The yoke is the fork that tilts at a welding robot's wrist and carries the last reducer. Datum: wrist centre, x toward the tool, y along the tilt axis.

- Between the cheeks: a barrel 114 mm across and 104 mm wide, but only 76 mm across from y = −48 to −52.
- At y = 90: a reducer case with a 136 mm spigot and eight M8 on 154 mm.
- At y = −60 to −70: a steel ball bearing, 90 mm outside. At y = −71 to −78: its lip seal, 95 mm outside.
- At y = −80 to −94: two greased gears, 92 mm over the tips, one on the tilt axis and one 88 mm in front. The front one's sleeve has a 44 mm spigot.
- Inside the front block: two greased mitre gears, 43 mm over the tips, that lead from the front gear to the last reducer. Their axes cross at x = 88, y = 0.
- At x = 142: the last reducer, with a 100 mm spigot and 12 M5 on 126 mm.

Tilt torque is 528 N m, and twice that at peak. Every kilogram here loads the shoulder. The bearing must stay tight when the yoke runs 50 K warm. 400 a year.

Weight at the wrist and many machined seats point to an A356 sand casting, heat-treated to T6 and milled from three sides. Two grease ports are tapped from above and below. It parts on the plane z = 0, with 1.5° draft.

The cheeks stand 112 mm apart, which leaves 4 mm beside the barrel, so their inner faces can stay as cast. A pad behind the front gear's sleeve reaches in to y = −51, 3 mm from the barrel's 114 mm part. The front block comes within 2 mm of the barrel. On the reducer side, a ring 174 mm across leaves 19 mm of metal round the 136 mm bore.

The other cheek holds both gears in one pocket 98 mm wide, 3 mm clear of their tips. The land round the pocket takes a cover; it is 13 mm wide at the sides and 5 mm at the nose. The cheek ends at y = −97.2, and the cut that faces the nose runs on past it to y = −105: if it stopped at y = −95, it would leave a lip 2.2 mm thick and 6 mm proud beside the cover.

Aluminium grows away from the steel bearing by about 90 × 11 × 10⁻⁶ × 50 = 0.05 mm, so the seat is bored 0.05 mm small. The press fit alone leaves nothing in hand: a bearing at its lower limit, 0.015 mm under size, would come loose at 50 K. Each bearing is therefore pressed in with retaining compound, once ring and seat are free of grease. Its bond then has to stretch the ring, some 3 mm thick, by 0.015 mm; that takes about 210,000 × 0.015/90 × 3/45 = 2 MPa, and the compound bears over 10. Dowel holes place both reducers, and rim notches mark their zero.

The part in CadQuery (millimetres):

```python
"""Yoke."""

import math
import cadquery as cq

PIPE = 9.73  # Rp 1/8 of ISO 7-1, for taper plugs and fittings
PITCH = {4: 0.7, 5: 0.8, 8: 1.25}  # ISO 261
TAP_DRILL = {4: 3.3, 5: 4.2, 8: 6.8}
CENTRE = [(0, 0)]
AXES = {"X": cq.Vector(1, 0, 0), "Y": cq.Vector(0, 1, 0), "Z": cq.Vector(0, 0, 1)}
PLANES = {"X": "YZ", "Y": "XZ", "Z": "XY"}


def sign(side):
    return 1 if side[0] == "+" else -1


def polar(radius, angle):
    return radius * math.cos(math.radians(angle)), radius * math.sin(math.radians(angle))


def circle_of(count, pitch_d, first=0):
    return [polar(pitch_d / 2, first + k * 360 / count) for k in range(count)]


def grid(us, vs):
    return [(u, v) for u in us for v in vs]


def box(u0, u1, v0, v1, r=0):
    return [(u0, v0, r), (u1, v0, r), (u1, v1, r), (u0, v1, r)]


def moved(corners, at=(0, 0), angle=0):
    c, s = math.cos(math.radians(angle)), math.sin(math.radians(angle))
    return [(at[0] + c * u - s * v, at[1] + s * u + c * v, *rest) for u, v, *rest in corners]


def plane(axis, level):
    return cq.Workplane(PLANES[axis], origin=(AXES[axis] * level).toTuple())


def rounded(corners):
    """Each corner (u, v, radius) as its point, or as start, middle and end of its arc."""
    points, out = [cq.Vector(c[0], c[1], 0) for c in corners], []
    for k, (corner, p) in enumerate(zip(corners, points)):
        if len(corner) < 3 or not corner[2]:
            out.append([p])
            continue
        a, b = (points[k - 1] - p).normalized(), (points[(k + 1) % len(points)] - p).normalized()
        half, r = a.getAngle(b) / 2, corner[2]
        out.append([p + a * (r / math.tan(half)), p + (a + b).normalized() * (r / math.sin(half) - r), p + b * (r / math.tan(half))])
    return out


def outline(workplane, corners):
    """A closed wire from its corners (u, v) or (u, v, radius)."""
    spans = rounded(corners)
    last = spans[-1][-1]
    wire = workplane.moveTo(last.x, last.y)
    for span in spans:
        if (span[0] - last).Length > 1e-6:
            wire = wire.lineTo(span[0].x, span[0].y)
        if len(span) == 3:
            wire = wire.threePointArc((span[1].x, span[1].y), (span[2].x, span[2].y))
        last = span[-1]
    return wire.close()


def pad(corners, axis, start, end):
    """Extrudes an outline given by its corners between two levels."""
    return outline(plane(axis, start), corners).extrude(start - end if axis == "Y" else end - start)


def drafted(corners, height):
    """A body that tapers from the parting at z = 0 to both sides."""
    return outline(plane("Z", 0), corners).extrude(height, taper=DRAFT).mirror("XY", union=True)


def cutter(side, face, spots, profile):
    """What round features take away: a profile (radius, level), turned at each spot, from the face downward."""
    tool = cq.Workplane("XZ").polyline(profile).close().revolve(360, (0, 0, 0), (0, 1, 0)).val()
    base = plane(side[1], face).plane
    return cq.Compound.makeCompound(
        [tool.moved(cq.Plane(base.toWorldCoords(spot), base.xDir, AXES[side[1]] * sign(side)).location) for spot in spots]
    )


def stepped(side, face, spots, d, depth, core_d, floor):
    """A hole with the pointed end of its core drill."""
    core = core_d / 2
    return cutter(side, face, spots, [(0, 0), (d / 2, 0), (d / 2, -depth), (core, -depth), (core, -floor),
                                      (0, -floor - core * math.tan(math.radians(20)))])


def tapped(side, face, spots, thread, depth):
    return stepped(side, face, spots, thread, depth, TAP_DRILL[thread], depth + 2 * PITCH[thread])


def bored(side, face, spots, d, depth):
    return cutter(side, face, spots, [(0, 0), (d / 2, 0), (d / 2, -depth), (0, -depth)])


def seat(side, face, spots, d, depth, lead=(0.5, 0.5)):
    """A bore with a lead-in chamfer: H7, but for the ball bearing's, which is a press fit."""
    wide, deep = lead
    return cutter(side, face, spots, [(0, 0), (d / 2 + wide, 0), (d / 2, -deep), (d / 2, -depth), (0, -depth)])


def gland(side, face, spots, d, depth):
    """A seat that an O-ring is pushed into: its mouth is wider than the ring, and closes on it at 30 degrees."""
    return seat(side, face, spots, d, depth, SEAL_LEAD)


def dowelled(side, face, spots):
    """Reamed holes that a dowel is pressed into."""
    d = DOWEL_D - PRESS
    return stepped(side, face, spots, d, DOWEL_DEPTH, reamer_drill(d), DOWEL_DEPTH + REAMER_LEAD)


def reamer_drill(d):
    """The stock drill that goes before a reamer."""
    return round(d - (0.2 if d <= 13 else 0.5), 1)


def zero_mark(side, face, inner, outer, angle, depth=3):
    """A notch in a link's rim. At an axis' zero it lines up with the next link's, and one gauge enters both"""
    return milled(side, face, moved(box(inner, outer, -MARK / 2, MARK / 2, MARK / 2), angle=angle), depth)


def milled(side, face, corners, depth):
    return pad(corners, side[1], face, face - sign(side) * depth)


def faced(side, level, corners, stock):
    return pad(corners, side[1], level + sign(side) * stock, level)


DRAFT = 1.5
SEAL_LEAD = 1, 1 / math.tan(math.radians(30))  # where an O-ring or a lip passes: a side, and along the axis
PRESS = 0.02
MARK = 4
DOWEL_D, DOWEL_DEPTH = 6, 8  # ISO 8734
REAMER_LEAD = 1.5  # a reamed hole is drilled so much deeper
BEARINGS = {6814: (70, 90, 10)}  # ISO 15
GEAR_MODULE, GEAR_COUNT = 2, 44

RING_BODY = 136
RING = (38, 60)
RING_BOLTS = circle_of(8, 154, 22.5)
RING_DOWEL = [polar(77, 0)]
BARREL_FACE = 52
SLEEVE_D, SLEEVE_END, IDLER_FACE = 44, 77, 67
PIVOT_BEARING, PIVOT_SEAT, PIVOT_FLOAT, PIVOT_SEAL = 60, BEARINGS[6814][1] - 0.05, 0.2, (75, 95, 7)  # the bearing is pressed in with retaining compound
PIVOT_RING_D = 84
SLEEVE_HOLES = circle_of(4, 56, 45)
IDLER = (GEAR_MODULE * GEAR_COUNT, 0)
COVER_FACE = -98
COVER_GAP = 0.8
YOKE_GAP, YOKE_FACE, YOKE_BACK, YOKE_NOSE = 56, BARREL_FACE + RING[0], COVER_FACE + COVER_GAP, 142
J6_BASE = 116
J6_D = 140
J6_BODY = 100
IDLER_BOSS_D = 84
YOKE_RING = [(-87, -87, 87), (30, -87, 87), (150, -44), (150, 44), (30, 87, 87), (-87, 87, 87)]
YOKE_CHEEK = box(-62, 150, -62, 62, 62)
YOKE_BLOCK = [(60, -29, 12), (92, -29), (112, -50), (150, -50), (150, 50), (112, 50), (92, 29), (60, 29, 12), (59, 0)]
YOKE_PLAN = [(-95, COVER_FACE - 5), (148, COVER_FACE - 5), (148, 72, 6), (104, 96, 20), (-95, 96)]
GEAR_POCKET, GEAR_POCKET_FLOOR = box(-49, IDLER[0] + 49, -49, 49, 49), -SLEEVE_END - 1
GEAR_COVER_HOLES = [(-55, 0), *grid((0, IDLER[0]), (-55, 55))]
J6_HOLES = circle_of(12, 126, 15)
PIVOT_SEAL_FLOOR = GEAR_POCKET_FLOOR + PIVOT_SEAL[2]


def idler_boss():
    """A pad 5 mm thick on the cheek's inner face, behind the front gear's sleeve."""
    boss = plane("Y", -70).moveTo(*IDLER).circle(IDLER_BOSS_D / 2).extrude(-30)
    return boss.intersect(drafted(box(30, 145, -80, -51), 50))


def yoke_body():
    gap = [(-YOKE_GAP, 0), (-YOKE_GAP - 2.5, -95), (YOKE_GAP + 2.5, -95), (YOKE_GAP, 0), (YOKE_GAP + 2.5, 95), (-YOKE_GAP - 2.5, 95)]
    nose = [(96, 0), (96, 34), (112, J6_D / 2 + 1, 6), (150, J6_D / 2 + 1), (150, 0)]
    return (
        pad(YOKE_RING, "Y", YOKE_GAP - 6, 100)
        .union(pad(YOKE_CHEEK, "Y", COVER_FACE - 12, 6 - YOKE_GAP))
        .cut(pad(gap, "X", -100, 160))
        .union(pad(YOKE_BLOCK, "Y", -70, 70))
        .union(idler_boss())
        .union(outline(plane("Z", 0), nose).revolve(360, (0, 0, 0), (1, 0, 0)))
        .intersect(drafted(YOKE_PLAN, 95))
    )


yoke = (
    yoke_body()
    # the ring's side
    .cut(faced("+Y", YOKE_FACE, box(-90, 110, -90, 90), 7))
    .cut(seat("+Y", YOKE_FACE, CENTRE, RING_BODY, YOKE_FACE - BARREL_FACE + 1))
    .cut(tapped("+Y", YOKE_FACE, RING_BOLTS, 8, 16))
    # the gears' side
    .cut(faced("-Y", YOKE_BACK, box(-65, 150, -65, 65), 8))
    .cut(milled("-Y", YOKE_BACK, GEAR_POCKET, GEAR_POCKET_FLOOR - YOKE_BACK))
    .cut(seat("-Y", GEAR_POCKET_FLOOR, CENTRE, *PIVOT_SEAL[1:]))
    .cut(seat("-Y", PIVOT_SEAL_FLOOR, CENTRE, PIVOT_SEAT, PIVOT_FLOAT - PIVOT_BEARING - PIVOT_SEAL_FLOOR))
    .cut(bored("-Y", PIVOT_FLOAT - PIVOT_BEARING, CENTRE, PIVOT_RING_D + 1, 5))
    .cut(bored("-Y", GEAR_POCKET_FLOOR, [IDLER], 69, -GEAR_POCKET_FLOOR - IDLER_FACE))
    .cut(seat("-Y", -IDLER_FACE, [IDLER], SLEEVE_D, IDLER_FACE + 24))
    .cut(tapped("-Y", -IDLER_FACE, moved(SLEEVE_HOLES, IDLER), 4, 12.5))
    .cut(tapped("-Y", YOKE_BACK, GEAR_COVER_HOLES, 5, 12))
    # the nose
    .cut(faced("+X", YOKE_NOSE, box(-105, 85, -75, 75), 7))
    .cut(gland("+X", YOKE_NOSE, CENTRE, J6_BODY, YOKE_NOSE - J6_BASE + 0.5))
    .cut(bored("+X", J6_BASE - 0.5, CENTRE, 46, 24))
    .cut(tapped("+X", YOKE_NOSE, J6_HOLES, 5, 15))
    # dowels and zero marks
    .cut(dowelled("+Y", YOKE_FACE, RING_DOWEL))
    .cut(dowelled("+X", YOKE_NOSE, [polar(63, 0)]))
    .cut(zero_mark("+Y", YOKE_FACE, 78, 94, 180))
    .cut(zero_mark("+X", YOKE_NOSE, 63, 77, 90))
    # grease inlet and outlet of the gear room behind the last reducer
    .cut(bored("+Z", 29, [(81, 8)], PIPE, 11))
    .cut(bored("-Z", -29, [(81, 8)], PIPE, 11))
)

result = yoke
```
